- Job: hold a 2.4 GHz stick aerial upright on the landing leg of a drone, clear of the hub's electronics.
- Aerial: 6 mm diameter, 70 mm long, 6 g, with its coaxial lead leaving at the top.
- Leg: plated steel tube, 12 mm outside, straight here, leaning 18.5 degrees from vertical. It can't be drilled, and its ends are closed off by other parts.
- The aerial lies parallel to the leg, on its outward side.
- Rotor vibration, rain, sun, brushing through grass.
- A broken aerial is replaced in the field with a knife and pliers.
- Two per aircraft, 100 a year.

Since the leg's ends are closed, the holder has to go on from the side. It is a channel with a 12 mm round seat and a slightly flared mouth, 80 mm long so that it can't rock. Two cable ties round the outside hold it, and a knife frees it together with its aerial. Each tie runs about 120 mm round, so it has to be a 200 mm one. The channel's cheeks end 2 mm short of the tube's back, so that the ties pull on the steel. Round cheeks flush with the tube they would bear on the plastic, and could leave the holder free to slide and turn on the leg.

The aerial drops into a 6.4 mm hole, 70 mm deep, and is fixed with a little glue. The hole's axis lies 37 mm from the leg's, and 1.8 mm of wall is left at the nose. The steel still shades the aerial on the inward side, so the two on the aircraft belong on opposite legs. The wave is 125 mm long, and the aerial's axis stands a quarter of that, 31 mm, from the steel. In a holder that hugs the leg it would be only 5 mm away, and so close the steel detunes the aerial and costs range. The distance makes the body 26 mm deeper and about 35 g heavier than such a holder.

A blind hole would fill with rain, so a 3 mm drain runs on through its floor. The aerial stands on that floor and covers the drain, though, so the glue must close the gap all round the aerial at the top and keep the rain out. The nose is well rounded, which lets the ties pull evenly and grass slide past.

Sintered PA12 makes the deep hole and the channel in one piece without tooling, and does not screen the signal.

The model, in build123d:

```python
"""Aerial holder."""

from build123d import *

HOOP_D = 12
HOLDER_L = 80
HOLDER_W = 17
AERIAL_D = 6
AERIAL_L = 70
AERIAL_OFF = 37  # keeps the aerial's axis a quarter wave, 31 mm, from the steel
CHEEK_SHORT = 2  # the cheeks end so far short of the tube's back, and the ties pull on the steel
DOWN = (Align.CENTER, Align.CENTER, Align.MAX)
CUT = Mode.SUBTRACT


def rounded(corners):
    """A sketch of a polygon whose corners (x, y, radius) are rounded."""
    with BuildSketch() as sketch:
        Polygon(*[corner[:2] for corner in corners], align=None)
        for x, y, radius in corners:
            if radius:
                fillet(sketch.vertices().sort_by_distance((x, y, 0))[0], radius)
    return sketch.sketch


def both_sides(corners):
    """The corners of an outline that is symmetric about x, from those of its upper half."""
    return [(x, -y, r) for x, y, r in corners] + corners[::-1]


def drill(places, diameter, depth):
    """Holes that run down the z axis of each place."""
    with Locations(*places):
        Cylinder(diameter / 2, depth, align=DOWN, mode=CUT)


def holder_corners(more=0, short=0):
    back, nose, half = short - HOOP_D / 2 - more, AERIAL_OFF + AERIAL_D / 2 + 2 + more, HOLDER_W / 2 + more
    return both_sides([(back, half, 1.5 + more), (nose, half, half - 0.5)])


with BuildPart() as holder:
    with BuildSketch():
        add(rounded(holder_corners(short=CHEEK_SHORT)))
        Circle(HOOP_D / 2, mode=CUT)
        Polygon((0, HOOP_D / 2), (-HOOP_D, HOOP_D / 2 + 0.6), (-HOOP_D, -HOOP_D / 2 - 0.6), (0, -HOOP_D / 2), align=None, mode=CUT)
    extrude(amount=HOLDER_L / 2, both=True)
    drill([(AERIAL_OFF, 0, HOLDER_L / 2)], AERIAL_D + 0.4, AERIAL_L)
    drill([(AERIAL_OFF, 0, HOLDER_L / 2)], AERIAL_D / 2, HOLDER_L)  # drain

result = holder.part
```
